A small outdoor robot carries its payload on the cover of its body. This part closes the body and passes the payload's weight into it.

Positions are from the centre of the opening, x across and y lengthways.

- The body's rim is flat, 381 mm wide and 558.8 mm long outside, with walls 3.04 mm thick.
- Four posts level with the rim stand at x ±159, y ±145. They take M6 countersunk screws from above, with heads 11.3 mm across and 2.65 mm deep. The post mouths are countersunk to 7.5 mm.
- Two rails, 25.4 mm wide and 533.4 mm long, lie on top at x ±125. Each is held from below by 1/4-20 screws at y 0 and ±200.
- Payload is 157 N, spread along both rails.
- Dry outdoor use; the end seams should be covered against dirt.
- 200 a year.

The rails spread the load, so a flat sheet on the rim is enough. With 2.28 mm 5052-H32, each rail puts 157/2/533 × 64 = 9.4 N mm on a millimetre of length, which is 11 MPa.

It is laser-cut and folded. A lip 25.4 mm deep at each end covers the seam and stiffens the edge. The lips stand 2.28 mm clear of the body, equal to the inside bend radius, so the sheet lies flat right to the edge of the rim. The sides are flush with the walls.

The M6 heads are deeper than the sheet. Each hole is therefore countersunk from 11.3 mm to a straight 8.4 mm, and the head's tip runs on into the post's mouth. That keeps 0.8 mm of straight edge under the cone. The rail screws get plain 6.8 mm holes.

The model, in FreeCAD:

```python
"""Lid. The origin is in the middle of the underside."""

import math

import FreeCAD as App
import Part
from FreeCAD import Vector

TUB_W = 381
TUB_L = 558.8
LID_T, LID_R, LID_LIP, LID_CORNER_R = 2.28, 2.28, 25.4, 1
LID_L = TUB_L + 2 * (LID_R + LID_T)
LID_SCREW_X, LID_SCREW_Y = 159, 145
LID_HOLE, LID_SINK = 8.4, 11.3  # for the head of an ISO 7046 M6
RAIL_X = 125
RAIL_SCREW_PITCH = 200
CLEAR_1_4 = 6.8


def grid(dx, dy):
    """The four corners of a centred pattern."""
    return [(i * dx / 2, j * dy / 2) for i in (1, -1) for j in (-1, 1)]


STANDOFF_SPOTS = grid(2 * LID_SCREW_X, 2 * LID_SCREW_Y)
RAIL_SCREW_SPOTS = [(side * RAIL_X, k * RAIL_SCREW_PITCH) for side in (1, -1) for k in (-1, 0, 1)]


def channel(width, height, t, r):
    """Section of a sheet folded to a U, standing on y = 0."""
    x = width / 2
    bend = r + t
    cx = x - bend  # the bends are centred on (+-cx, bend)
    outer = bend * math.sqrt(0.5)
    inner = r * math.sqrt(0.5)

    def line(x1, y1, x2, y2):
        return Part.LineSegment(Vector(x1, y1, 0), Vector(x2, y2, 0)).toShape()

    def arc(x1, y1, x2, y2, x3, y3):
        return Part.Arc(Vector(x1, y1, 0), Vector(x2, y2, 0), Vector(x3, y3, 0)).toShape()

    return Part.Face(Part.Wire([
        line(-x, height, -x, bend),
        arc(-x, bend, -cx - outer, bend - outer, -cx, 0),
        line(-cx, 0, cx, 0),
        arc(cx, 0, cx + outer, bend - outer, x, bend),
        line(x, bend, x, height),
        line(x, height, x - t, height),
        line(x - t, height, x - t, bend),
        arc(x - t, bend, cx + inner, bend - inner, cx, t),
        line(cx, t, -cx, t),
        arc(-cx, t, -cx - inner, bend - inner, -x + t, bend),
        line(-x + t, bend, -x + t, height),
        line(-x + t, height, -x, height),
    ]))


section = channel(LID_L, LID_LIP, LID_T, LID_R)
section.Placement = App.Placement(
    Vector(TUB_W / 2, 0, LID_T),
    App.Rotation(Vector(0, 1, 0), Vector(0, 0, -1), Vector(-1, 0, 0), "ZXY"),
)
lid = section.extrude(Vector(-TUB_W, 0, 0))

# lower corners of the two lips
corners = [
    e for e in lid.Edges
    if abs(e.CenterOfMass.z - (LID_T - LID_LIP)) < 0.01
    and abs(abs(e.CenterOfMass.x) - TUB_W / 2) < 0.01
]
lid = lid.makeFillet(LID_CORNER_R, corners)

for x, y in STANDOFF_SPOTS:
    lid = lid.cut(Part.makeCylinder(LID_HOLE / 2, LID_T + 2, Vector(x, y, -1)))
    # 90 degree countersink, as deep as its radius
    lid = lid.cut(Part.makeCone(0, LID_SINK / 2, LID_SINK / 2, Vector(x, y, LID_T - LID_SINK / 2)))
for x, y in RAIL_SCREW_SPOTS:
    lid = lid.cut(Part.makeCylinder(CLEAR_1_4 / 2, LID_T + 2, Vector(x, y, -1)))

result = lid
Part.show(result)
```
